The moving end of a cable carrier has to be held beside and above a moving saddle.

Datum: the saddle's top, midway between two M4 threads at y = ±6; x points outward, y along the travel.

- The saddle's top ends at x = 7.5. A foot plate, 12.5 mm high, begins at x = -12.5.
- The carrier's end fitting stands on a level face at z = 30. It is fixed from above by M4 × 10 screws at (33, 10) and (57, 10), which reach 7 mm below that face.
- The fitting has two cable clamp screws that are turned from below, at (26, -12.5) and (64, -12.5).
- Outside the saddle, connector barrels rise to z = 7.
- Load: the carrier's weight, under 10 N, and about 40 N along y at z = 45 in an emergency stop.
- 60 a year.

An inverted L does the job: a post on the saddle and a shelf reaching out over the connectors. The post is 14 mm thick and fits between the foot plate and the saddle's edge. It is 44 mm wide along the travel, because the emergency stop tips it that way: 40 N × 45 mm = 1.8 N·m, or about 80 N at 22 mm from the middle.

The shelf is 8 mm thick, which holds the 7 mm of M4 thread, and its underside at z = 22 clears the barrels by 15 mm. It ends at x = 61. One cable clamp screw lies beyond that edge and is free; the other gets a 6.5 mm hole for the key.

Two M4 screws go down through the post in deep counterbores, seated 8 mm above the saddle, so short screws do and the top stays flat. The part is milled from 6061 in one piece, with a 4 mm radius under the shelf.

The part in FreeCAD (millimetres):

```python
"""Carrier arm. Stands on the right saddle and carries that carrier's moving end"""

import math
import FreeCAD as App
import Part
from FreeCAD import Vector

SADDLE_TOP = 70
STAGE_X = 360
CARRIER_T = 24
RIGHT_R = 50
RIGHT_X = 480
RIGHT_END_Y = -17
END_FLOOR_T = 3
RIGHT_END_SCREWS = ((27, -12), (27, 12))
CLAMP_SCREW_X = 4.5
CLAMP_SCREW_Y = 19
ACCESS_D = 6.5  # for those screws, in what the carrier ends stand on
RIGHT_LOW_Z = END_FLOOR_T + CARRIER_T / 2
RIGHT_TOP_Z = RIGHT_LOW_Z + 2 * RIGHT_R
ARM_L, ARM_W, ARM_T = 68, 44, 8
ARM_Y, ARM_POST, ARM_R = 75, 14, 4
ARM_SCREW_X, ARM_SEAT = 6, 8
CLEAR = {2.5: 2.7, 3: 3.4, 4: 4.5, 5: 5.5, 6: 6.6}
COUNTERBORE = {3: 6.5, 4: 8, 5: 10, 6: 11}
BOTH = (-1, 1)


def span(size, middle=0):
    return middle - size / 2, middle + size / 2


def drill(point, d, depth):
    """A hole down from the point."""
    return Part.makeCylinder(d / 2, depth, point - Vector(0, 0, depth))


def counterbore(point, d, sink, depth):
    return drill(point, COUNTERBORE[d], sink).fuse(drill(point, CLEAR[d], depth))


CLAMP_SCREWS = [(CLAMP_SCREW_X, s * CLAMP_SCREW_Y) for s in BOTH]

top, (back, front) = RIGHT_TOP_Z - RIGHT_LOW_Z - SADDLE_TOP, span(ARM_POST)
side = span(ARM_W)[0]
under = top - ARM_T

# the outline, with the round between post and arm
round_start = Vector(front, side, under - ARM_R)
round_end = Vector(front + ARM_R, side, under)
round_middle = Vector(
    front + ARM_R * (1 - math.cos(math.pi / 4)),
    side,
    under - ARM_R * (1 - math.sin(math.pi / 4)),
)
corners = [
    round_end,
    Vector(back + ARM_L, side, under),
    Vector(back + ARM_L, side, top),
    Vector(back, side, top),
    Vector(back, side, 0),
    Vector(front, side, 0),
    round_start,
]
edges = [Part.LineSegment(a, b).toShape() for a, b in zip(corners, corners[1:])]
edges.append(Part.Arc(round_start, round_middle, round_end).toShape())
arm = Part.Face(Part.Wire(edges)).extrude(Vector(0, ARM_W, 0))

holes = [counterbore(Vector(0, s * ARM_SCREW_X, top), 4, top - ARM_SEAT, top) for s in BOTH]
for d, places in ((4, RIGHT_END_SCREWS), (ACCESS_D, CLAMP_SCREWS[1:])):  # the clamp's other screw lies beyond its end
    for x, y in places:
        holes.append(drill(Vector(RIGHT_X - STAGE_X - ARM_Y - y, RIGHT_END_Y + x, top), d, ARM_T))

result = arm.cut(holes).removeSplitter()
Part.show(result)
```
